Three detector units of a space telescope must share one flat, stable seat. Origin: the optical axis, with the light coming from below.

- Detector lines: 320 mm long, along x, at y = −115, 0 and 115 mm. Nothing may shade them.
- Each unit weighs 42 kg. Its foot has M8 clearance holes at x = ±220 mm, 35 mm either side of its line, and takes 6 mm dowels on the line at x = ±220 mm.
- Below is a welded deck, which is not flat. It offers three ground pads, 70 × 30 mm, on a 280 mm radius: one on +x, the others 120° either side of it, their long sides square to the radius. Each pad has a 10 mm dowel, with M8 threads 22 mm to either side.
- Neighbouring units begin 320 mm from the axis.
- The seat's tilt must be adjustable within 0.05 mrad.
- Launch: 4.3 g along the axis.

Yearly need: one.

Three pads define a plane, so a ring that touches only them cannot be bent by the deck. A change of 0.02 mm at one pad tilts it by 0.02/420 = 0.05 mrad.

The ring is milled from 6061-T6, faced on both sides and never welded, since welding would pull it out of flat.

The detector lines reach 197 mm from the axis and the nearest dowels stand at 220 mm. A bore of 208 mm radius clears the light by 11 mm and leaves 9 mm of metal beside the dowel holes. The 305 mm outer radius covers the pads, whose corners reach 297 mm, and stays inside the 320 mm limit.

At 30 mm thick, the M8 threads can be 16 mm deep and still end blind. The pad dowels have 0.03 mm of play, so the ring lifts off for shimming and returns to its place. The unit dowels are pressed in.

The part in CadQuery (millimetres):

```python
"""Focal plate. Faced on both sides and never welded. It stands on three shims, so that the deck can't bend it."""

from math import radians, tan
import cadquery as cq

PITCH = {8: 1.25}
CLEAR = {8: 9}
FOCAL_PLATE = (208, 305, 30)
FOCAL_SEAT_R = 280
FOCAL_SEATS_AT = (90, 210, 330)
FOCAL_BOLT = 22
SEAT_DOWEL, CONVERTER_DOWEL, DOWEL_PLAY = (10, 30), (6, 20), 0.03
BOX_EAR = 20
BOXES = {"Focal converter": (420, 110, 360, 42)}


def tapped(m, spots, z, depth, spare=3):
    """Blind threads, drilled some pitches deeper."""
    core, end = (m - PITCH[m]) / 2, depth + spare * PITCH[m]
    drill = (
        cq.Workplane("XZ")
        .polyline([(0, 0), (m / 2, 0), (m / 2, -depth), (core, -depth), (core, -end), (0, -end - core / tan(radians(59)))])
        .close()
        .revolve(360, (0, 0), (0, 1))
        .val()
    )
    return cq.Workplane("XY", origin=(0, 0, z)).pushPoints(spots).eachpoint(lambda loc: drill.moved(loc))


def four(x, y):
    return [(x, y), (-x, y), (-x, -y), (x, -y)]


def stand(azimuth, r):
    """A place on a deck, its -y looking outward."""
    return cq.Location((0, 0, 0), (0, 0, 1), azimuth) * cq.Location((0, -r, 0))


def spots_at(place, spots):
    return [(place * cq.Location((x, y, 0))).toTuple()[0][:2] for x, y in spots]


def box_bolts(name):
    w, d, *_ = BOXES[name]
    return four(w / 2 + BOX_EAR / 2, d / 2 - BOX_EAR)


FOCAL_UNITS = [("Focal converter", cq.Location((0, y, 0))) for y in (-115, 0, 115)]
FOCAL_SEATS, FOCAL_BOLTS = [stand(a, FOCAL_SEAT_R) for a in FOCAL_SEATS_AT], [(-FOCAL_BOLT, 0), (FOCAL_BOLT, 0)]
FOCAL_SPOTS = [at for place in FOCAL_SEATS for at in spots_at(place, FOCAL_BOLTS)]
CONVERTER_DOWELS = [(x, 0) for x, _ in box_bolts("Focal converter")[:2]]


def unit_spots(units):
    return [at for name, place in units for at in spots_at(place, box_bolts(name))]


bore, rim, t = FOCAL_PLATE
result = (
    cq.Workplane("XY")
    .circle(rim)
    .circle(bore)
    .extrude(t)
    .faces(">Z")
    .workplane(origin=(0, 0, 0))
    .pushPoints(FOCAL_SPOTS)
    .hole(CLEAR[8])
    .pushPoints([at for place in FOCAL_SEATS for at in spots_at(place, [(0, 0)])])
    .hole(SEAT_DOWEL[0] + DOWEL_PLAY)
    .pushPoints([at for _, place in FOCAL_UNITS for at in spots_at(place, CONVERTER_DOWELS)])
    .hole(CONVERTER_DOWEL[0])
    .cut(tapped(8, unit_spots(FOCAL_UNITS), t, 16))
)
```
